A robot arm on a column stands on this plate, which is not bolted to the floor; 800 are needed a year. From the plate's centre, four M12 levelling feet screw through it at radius 366 mm, on the X and Y axes. Four castors sit below at radius 234 mm on the same axes, each held by M6 × 20 screws on a 62 mm square through its own 3 mm sheet. The column's 210 mm flange stands on top, with six M8 positions on a 175 mm circle, the first on X. Everything but the plate weighs 41 kg, or 46 kg with the arm's load. Together they must resist 270 N m about the line between two neighbouring feet, weigh at most 120 kg unloaded, and pass a 950 mm gate.

The tipping line lies 366 × 0.707 = 259 mm from the centre, so 270 N m needs 106 kg in all, and the plate must bring about 60 kg. Steel gives that weight and also holds the threads. A full 830 mm square, 20 mm thick, would weigh 108 kg and break the total limit. I cut four round bays from it, which leaves a cross with arms 240 mm wide at the tips. It weighs 62 kg and gives about 274 N m, so the margin is small.

Strength is no issue: tipping straight toward one foot loads it with 270 / 0.366 = 740 N. At 261 mm from the column flange, this bends a 240 × 20 section to about 12 MPa.

S235 plate is plasma-cut, drilled and powder-coated. All threads go right through, so no depth has to be held. The M6 screws enter by 17 mm and stay 3 mm below the top. The tips have 20 mm corner radii.

CAD program (build123d, mm):

```python
"""Floor plate."""

import math
from build123d import *

PLATE_T = 20
PLATE_TIP = 415
PLATE_ARM = 240
PLATE_BAY = 250
PLATE_CORNER = 20
CASTOR_R = 234
CASTOR_HOLES = 62
FOOT_R = 366
FOOT_FLANGE_PCD = 175


def polar(r, angle, z=0):
    return Vector(r * math.cos(math.radians(angle)), r * math.sin(math.radians(angle)), z)


def circle_of(pcd, count, start=0):
    """The (x, y) of holes on a bolt circle."""
    return [(p.X, p.Y) for p in (polar(pcd / 2, start + 360 * k / count) for k in range(count))]


def disc(d, z0, z1, mode=Mode.ADD):
    with Locations((0, 0, (z0 + z1) / 2)):
        Cylinder(d / 2, abs(z1 - z0), mode=mode)


def bore(d, z0, z1):
    disc(d, z0, z1, Mode.SUBTRACT)


def plate_outline():
    """Four arms, with a round bay between each two."""
    with BuildSketch() as plan:
        Rectangle(2 * PLATE_TIP, 2 * PLATE_TIP)
        far = PLATE_ARM / 2 + PLATE_TIP
        with GridLocations(2 * far, 2 * far, 2, 2):
            RectangleRounded(2 * PLATE_TIP, 2 * PLATE_TIP, PLATE_BAY, mode=Mode.SUBTRACT)
        fillet(plan.vertices().filter_by(lambda v: max(abs(v.X), abs(v.Y)) > PLATE_TIP - 1), PLATE_CORNER)
    return plan.sketch


CASTOR_PLACES = [Rot(0, 0, 90 * k) * Pos(CASTOR_R, 0, 0) for k in range(4)]
CASTOR_CORNERS = [(u * CASTOR_HOLES / 2, v * CASTOR_HOLES / 2) for u in (1, -1) for v in (1, -1)]
PLATE_THREADS = {6: [tuple((place * Pos(*corner)).position)[:2] for place in CASTOR_PLACES for corner in CASTOR_CORNERS],
                 8: circle_of(FOOT_FLANGE_PCD, 6), 12: circle_of(2 * FOOT_R, 4)}

with BuildPart() as plate:
    extrude(plate_outline(), PLATE_T)
    for m, spots in PLATE_THREADS.items():
        with Locations(*spots):
            bore(m, 0, PLATE_T)

result = plate.part
```
